Housing over the floor roller of a robot vacuum. Datum: robot centre on the floor; x right, y forward, z up.

- Roller: axis at y = 20, z = 19; bristle radius 20, ends at x = ±72, 1,100 rpm.
- Stands on the chassis at z = 14, round an opening x = ±74.2, y = -1.5 to 41.5. Screws ST2.9 come from below at (±70, -9.2) and (±70, 49.2).
- Air leaves rearward at y = -21.9 through 70 × 12 mm, z = 27 to 39, onto a foam gasket 5 mm wide.
- Left end: a gearbox bolts on at x = -76.2, with screws at z = 48.4, y = 20 ± 16.6. Its 27.7 mm motor lies over the hood, axis at z = 63.9. The roller's 9.8 mm shaft enters here.
- Right end: an 8 mm square bearing block slides up from below.
- Loads: 1,500 Pa suction, 0.12 N m at the roller when it jams.
- 30,000 a year.

The hood must wrap the roller closely, lead the air out and hold the drive in line. I mould it in ABS with 2 mm walls, since one shot then fixes roller, throat and gearbox to each other.

An arch of 21.5 mm inner radius leaves 1.5 mm round the bristles. Full suction over 148 × 43 mm presses it down with 9.5 N, which the arch and four screw posts bear easily. A rib ties each post to the arch.

The throat leaves above the roller's axis and ends in a flange 5 mm wide all round, as wide as the foam. It narrows slightly forward, so that one slide forms it from behind. A second slide forms the left face.

That face continues upward as a bracket for the gearbox, cut out round the motor. Notches at both ends are open at the bottom: 10.8 mm wide for the turning shaft, 8.2 mm for the bearing block. The right one lets the roller's end go in from below.

The part in build123d (millimetres):

```python
"""Hood."""

import math
from build123d import *

DRAFT = 0.6  # degrees, on every moulded wall
WALL = 2
RIB = 1.4
SIDES = (1, -1)  # right, left
PILOT, CLEAR = 2.3, 3.2  # holes for tapping screws ST2.9


def both(*places):
    return [(side * x, y) for x, y in places for side in SIDES]


FLOOR_Z = 12
FLOOR_TOP = FLOOR_Z + WALL
PINION, FIRST = (12, 0.5), (45, 0.5)
FIRST_PINION = (12, 0.6)
IDLER, ROLLER_GEAR = (35, 0.6), (20, 0.6)


def apart(a, b):
    return (a[0] + b[0]) * a[1] / 2


STAGE = apart(PINION, FIRST)
ROLLER_MOTOR = dict(d=27.7, long=37.8, boss=10, boss_h=2, pitch=16, thread=2.5, shaft=2.3, out=12, tags=5)
ROLLER_Y = 20
ROLLER_Z = 19
ROLLER_SHAFT_D = 9.8
HOOD_R, HOOD_HALF = 21.5, 74.2
HOOD_SCREWS = both((70, ROLLER_Y - 29.2), (70, ROLLER_Y + 29.2))
DUCT_HALF, DUCT_Z, DUCT_FLANGE = 35, (27, 39), 5
ROLLER_PINS = (STAGE, STAGE + apart(FIRST_PINION, IDLER))
ROLLER_L = ROLLER_PINS[1] + apart(IDLER, ROLLER_GEAR)
ROLLER_MOUNTS = [(15.5, 16.6), (15.5, -16.6)]
HINGE_Y = -25.6
GASKET_GAP = 3.7
DUCT_END = HINGE_Y + GASKET_GAP


def grown(height):
    return abs(height) * math.tan(math.radians(DRAFT))


def outline(corners, inset=0):
    """A closed outline through sharp corners (x, y), or wrapped round circles (x, y, r)."""
    turn = sum(a[0] * b[1] - a[1] * b[0] for a, b in zip(corners, corners[1:] + corners[:1]))
    corners = corners[::-1] if turn < 0 else corners
    at = [Vector(c[0], c[1]) for c in corners]
    if len(corners[0]) == 2:
        inward = [(b - a).normalized().rotate(Axis.Z, 90) for a, b in zip(at, at[1:] + at[:1])]
        return Wire.make_polygon([p + (inward[k - 1] + inward[k]) * (inset / (1 + inward[k - 1].dot(inward[k]))) for k, p in enumerate(at)])
    radii, count, edges = [c[2] - inset for c in corners], len(at), []
    runs = [at[(k + 1) % count] - at[k] for k in range(count)]
    normals = [math.atan2(run.Y, run.X) - math.acos((radii[k] - radii[(k + 1) % count]) / run.length) for k, run in enumerate(runs)]
    on = lambda k, angle: at[k % count] + Vector(math.cos(angle), math.sin(angle)) * radii[k % count]
    for k, last in enumerate(normals):
        first = normals[k - 1]
        edges += [Edge.make_three_point_arc(on(k, first), on(k, first + (last - first) % math.tau / 2), on(k, last)), Edge.make_line(on(k, last), on(k + 1, last))]
    return Wire(edges)


def rect(x0, x1, y0, y1, r=0):
    (x0, x1), (y0, y1) = sorted((x0, x1)), sorted((y0, y1))
    return [(x, y, r) if r else (x, y) for x, y in ((x0 + r, y0 + r), (x1 - r, y0 + r), (x1 - r, y1 - r), (x0 + r, y1 - r))]


def centred(length, width, x=0, y=0, r=0):
    return rect(x - length / 2, x + length / 2, y - width / 2, y + width / 2, r)


def prism(corners, z0, z1, draft=1, inset=0):
    """The outline at z0, drawn to z1: draft 1 narrows on the way, -1 widens, 0 is straight."""
    start = outline(corners, inset).translate((0, 0, z0))
    if not draft:
        return Solid.extrude(Face(start), (0, 0, z1 - z0))
    return Solid.make_loft([start, outline(corners, inset + draft * grown(z1 - z0)).translate((0, 0, z1))], ruled=True)


def post(x, y, d, z0, z1, draft=1):
    """A round post or hole, d across at z0; draft as for prism."""
    plane = Plane((x, y, z0), x_dir=(1, 0, 0), z_dir=(0, 0, z1 - z0))
    if not draft:
        return Solid.make_cylinder(d / 2, abs(z1 - z0), plane)
    return Solid.make_cone(d / 2, d / 2 - draft * grown(z1 - z0), abs(z1 - z0), plane)


def lead_in(x, y, d, z, way, size=0.3):
    """The chamfer at the mouth of a hole that runs from z up (way 1) or down (-1)."""
    return Solid.make_cone(d / 2 + size, d / 2 - 0.1, size + 0.1, Plane((x, y, z), x_dir=(1, 0, 0), z_dir=(0, 0, way)))


def drafted_hole(x, y, d, z0, z1):
    """A deep hole, as for a tapping screw, from its chamfered mouth at z0."""
    return post(x, y, d + 0.06, z0, z1) + lead_in(x, y, d, z0, math.copysign(1, z1 - z0))


def band(path, t):
    """The corners of a strip t wide along a path."""
    at = [Vector(*p) for p in path]
    left = [(b - a).normalized().rotate(Axis.Z, 90) for a, b in zip(at, at[1:])]
    mitres = [(a + b) * (t / 2 / (1 + a.dot(b))) for a, b in zip(left[:1] + left, left + left[-1:])]
    return [(p.X, p.Y) for p in [p + m for p, m in zip(at, mitres)] + [p - m for p, m in zip(at, mitres)][::-1]]


def rib(path, tip, root, t=RIB):
    """A drafted wall along a path, t thick at its free edge."""
    return prism(band(path, t), tip, root, -1)


def section(profile, plane=Plane.XZ):
    """A face through corners (u, v) or (u, v, fillet radius)."""
    face = Face(Wire.make_polygon([p[:2] for p in profile]))
    for u, v, radius in (p for p in profile if len(p) == 3):
        face = face.fillet_2d(radius, [face.vertices().sort_by_distance((u, v, 0))[0]])
    return plane * face


def across(profile, x0, x1):
    """A profile of (y, z) drawn along x."""
    return Solid.extrude(section(profile, Plane.YZ.offset(x0)), (x1 - x0, 0, 0))


def join(*features):
    add([solid for feature in features for solid in feature.solids()])


def cut(*features):
    add([solid for feature in features for solid in feature.solids()], mode=Mode.SUBTRACT)


def frame(origin, x, z):
    return Location(Plane(origin, x_dir=x, z_dir=z))


ROLLER_BOX = frame((-HOOD_HALF - WALL, ROLLER_Y, ROLLER_Z + ROLLER_L), (0, 0, -1), (-1, 0, 0))
CAP_BLOCK = 8


def hood_body(inset=0):
    r = HOOD_R + WALL - inset
    arch = across([(ROLLER_Y - r - 0.1, FLOOR_TOP), (ROLLER_Y + r + 0.1, FLOOR_TOP), (ROLLER_Y + r - 0.2, ROLLER_Z + r, r - 0.5), (ROLLER_Y - r + 0.2, ROLLER_Z + r, r - 0.5)], -90, 90)
    return arch & (prism(rect(-HOOD_HALF, HOOD_HALF, -20, 60), FLOOR_TOP, 50) if inset else prism(rect(-HOOD_HALF - 9, HOOD_HALF + WALL, -20, 60), FLOOR_TOP, 50) & prism(rect(-HOOD_HALF - WALL, 90, -20, 60), FLOOR_TOP, 50, 0))


def duct(inset, y):
    """The throat from its rear mouth, at the foam gasket, forward to y."""
    return frame((0, DUCT_END, 0), (-1, 0, 0), (0, 1, 0)) * prism(rect(-DUCT_HALF, DUCT_HALF, *DUCT_Z, 2), 0, y - DUCT_END, -1 if inset else 1, inset)


def bracket_holes():
    return [ROLLER_BOX * post(x, y, CLEAR, 0, -2.6, 0) for x, y in ROLLER_MOUNTS]


def hood_notches():
    """The notches in its ends for the roller's end cap and for the drive."""
    return [prism(centred(6, width, side * (HOOD_HALF + 1), ROLLER_Y), ROLLER_Z + width / 2, FLOOR_TOP, -1) for side, width in ((1, CAP_BLOCK + 0.2), (-1, ROLLER_SHAFT_D + 1))]


THROAT_WALL_Y = ROLLER_Y - HOOD_R - WALL - 0.3

x0 = -HOOD_HALF - WALL
with BuildPart() as hood:
    join(hood_body(), duct(-1.8, ROLLER_Y - 2))
    flange = centred(2 * (DUCT_HALF + DUCT_FLANGE), 2 * 2.6, 0, DUCT_END)
    join(*[prism(flange, sum(DUCT_Z) / 2, z + way * DUCT_FLANGE) & prism(rect(-60, 60, DUCT_END, 0), 0, 60, 0) for z, way in zip(DUCT_Z, (-1, 1))])  # seat for the inlet gasket
    upright = across([(THROAT_WALL_Y, FLOOR_TOP), (ROLLER_Y, FLOOR_TOP), (ROLLER_Y, sum(DUCT_Z) / 2), (THROAT_WALL_Y - 0.2, sum(DUCT_Z) / 2)], -60, 60)
    join(upright & prism(centred(2 * DUCT_HALF + 4, 90), FLOOR_TOP, 40))  # the wall stands upright under the throat
    bracket = prism(rect(x0 - 3, x0 + 1.9, ROLLER_Y - 21, ROLLER_Y + 21), 52.5, ROLLER_Z + 6, -1) & prism(rect(x0, 0, -20, 60), 0, 60, 0)
    join(bracket - ROLLER_BOX * post(0, 0, ROLLER_MOTOR["d"] + 1, 1, -4, 0))  # carries the gearbox
    join(*[post(x, y, 6, FLOOR_TOP + 10, FLOOR_TOP, -1) + rib([(x, y), (x, (y + ROLLER_Y) / 2)], FLOOR_TOP + 9, FLOOR_TOP, WALL) for x, y in HOOD_SCREWS])
    cut(prism(rect(-DUCT_HALF + 2, DUCT_HALF - 2, ROLLER_Y - HOOD_R + 0.8, ROLLER_Y), DUCT_Z[0] + 1, FLOOR_TOP, -1))  # a land on the throat's lip
    cut(hood_body(WALL), duct(0, ROLLER_Y - 2), *bracket_holes(), *hood_notches(), *[drafted_hole(x, y, PILOT, FLOOR_TOP, FLOOR_TOP + 8.4) for x, y in HOOD_SCREWS])

result = hood.part
```
